In a small outrunner motor the outer part turns. This bell joins magnets, shaft and propeller. Heights in mm above the face where the propeller seats:
- Shaft: 2.024 where it is pressed in, with a collar whose underside is at 2.5.
- Steel ring, 17 outside and 15.6 inside, starts at 1.9 and is bonded on.
- Twelve magnets in the ring, 23° of arc each, inner radius 7.2, lower ends at 2.9. They must be evenly spaced.
- Windings reach down to 2.4 between radii 4.5 and 6.3 and need cooling air.
- Propeller below: two M2 screws 5 apart, and at right angles two 1.2 pegs, 1.2 long, also 5 apart.

It passes 0.023 N m and 2.5 N of thrust, and can reach 69,700 rpm unloaded. 40,000 a year.

At 69,700 rpm everything must run true, so propeller seat, spigot and shaft bore are turned in one chucking from aluminium 7075-T6. It is light and takes the M2 threads well.

The hub is 8.4 mm across and 2.5 mm high, which is all the thread the screws get. From it six spokes run to the rim, 1.3 mm thick and about 1.2 mm wide at their narrowest, with slots between them that let air into the windings. The peak torque is only 4 N at the spokes' radius.

The ring slides over a 15.56 mm spigot, which leaves 0.04 mm for glue. Its 49 mm² of bond see 0.06 MPa at peak torque. On the spigot stands a comb of twelve teeth, 0.8 mm wide, which fit the gaps of about 0.9 mm between magnets and space them without a fixture. Two 1.4 mm holes take the propeller's pegs.

CAD program (build123d, mm):

```python
"""Motor bell. z = 0 is the motor's mounting face, 11.5 above the propeller's seat."""

import functools
import math
from build123d import *

M2 = 2
TUBE_END = -8.6
BEARING_ID = 2
BELL_D = 17
RING_ID = 15.6
RING_END = -9.6
BOND = 0.04
MAGNETS = 12
MAGNET_R = 7.2
MAGNET_ARC = 23
COMB_W, COMB_H, COMB_FIRST = 0.8, 0.6, MAGNET_ARC / 2 + 180 / MAGNETS        # teeth on the bell's spigot space the magnets
SPIGOT_ID, RIM_END, SPOKE_END, HUB_D, HUB_TOP, PROP_SEAT = 14.6, -10.3, -10.9, 8.4, -9, -11.5
SPOKES, SLOT_R, SLOT_W, SLOT_ARC = 6, 5.8, 2.4, 24
POST_HOLE = 1.4
LEAD_IN = 0.15
PROP_SCREWS = 5


def outline(points, z=0):
    """A closed wire at height z; a corner with a third number is rounded."""
    stops = []
    for i, p in enumerate(points):
        here = Vector(p[0], p[1], z)
        a, b = ((Vector(q[0], q[1], z) - here).normalized() for q in (points[i - 1], points[(i + 1) % len(points)]))
        half, radius = math.radians(a.get_angle(b)) / 2, p[2] if len(p) > 2 else 0
        run = radius / math.tan(half)
        stops.append((here + a * run, here + (a + b).normalized() * (radius / math.sin(half) - radius) if radius else None, here + b * run))
    edges = []
    for (start, middle, end), (following, _, _) in zip(stops, stops[1:] + stops[:1]):
        edges += [Edge.make_three_point_arc(start, middle, end)] if middle else []
        edges.append(Edge.make_line(end, following))
    return Wire(edges)


def turned(profile):
    """An (r, z) profile revolved about z."""
    return Solid.revolve(Plane.XZ * Face(outline(profile)), 360, Axis.Z)


def bell_profile():
    bore, spigot, comb = BEARING_ID / 2, (RING_ID - BOND) / 2, TUBE_END + COMB_H
    return [(bore, HUB_TOP - LEAD_IN), (bore + LEAD_IN, HUB_TOP), (HUB_D / 2, HUB_TOP), (HUB_D / 2, RING_END), (SPIGOT_ID / 2, RING_END), (SPIGOT_ID / 2, comb),
            (spigot - LEAD_IN, comb), (spigot, comb - LEAD_IN), (spigot, RING_END), (BELL_D / 2, RING_END), (BELL_D / 2, RIM_END), (SPIGOT_ID / 2, SPOKE_END), (HUB_D / 2 + 0.6, SPOKE_END), (HUB_D / 2, PROP_SEAT), (bore, PROP_SEAT)]


@functools.cache
def make_motor_bell():
    with BuildPart() as bell:
        add(turned(bell_profile()))
        with BuildSketch(Plane.XY.offset(PROP_SEAT)):
            for k in range(SPOKES):
                SlotArc(Edge.make_circle(SLOT_R, start_angle=360 * k / SPOKES - SLOT_ARC / 2, end_angle=360 * k / SPOKES + SLOT_ARC / 2), SLOT_W)
            with PolarLocations(PROP_SCREWS / 2, 2):
                Circle(M2 / 2)
            with PolarLocations(PROP_SCREWS / 2, 2, 90):
                Circle(POST_HOLE / 2)
        extrude(amount=HUB_TOP - PROP_SEAT, mode=Mode.SUBTRACT)
        with BuildSketch(Plane.XY.offset(TUBE_END)):
            Circle(BELL_D / 2)
            with PolarLocations(MAGNET_R, MAGNETS, COMB_FIRST):
                Rectangle(2, COMB_W, mode=Mode.SUBTRACT)
        extrude(amount=COMB_H, mode=Mode.SUBTRACT)
    return bell.part


result = make_motor_bell()
```
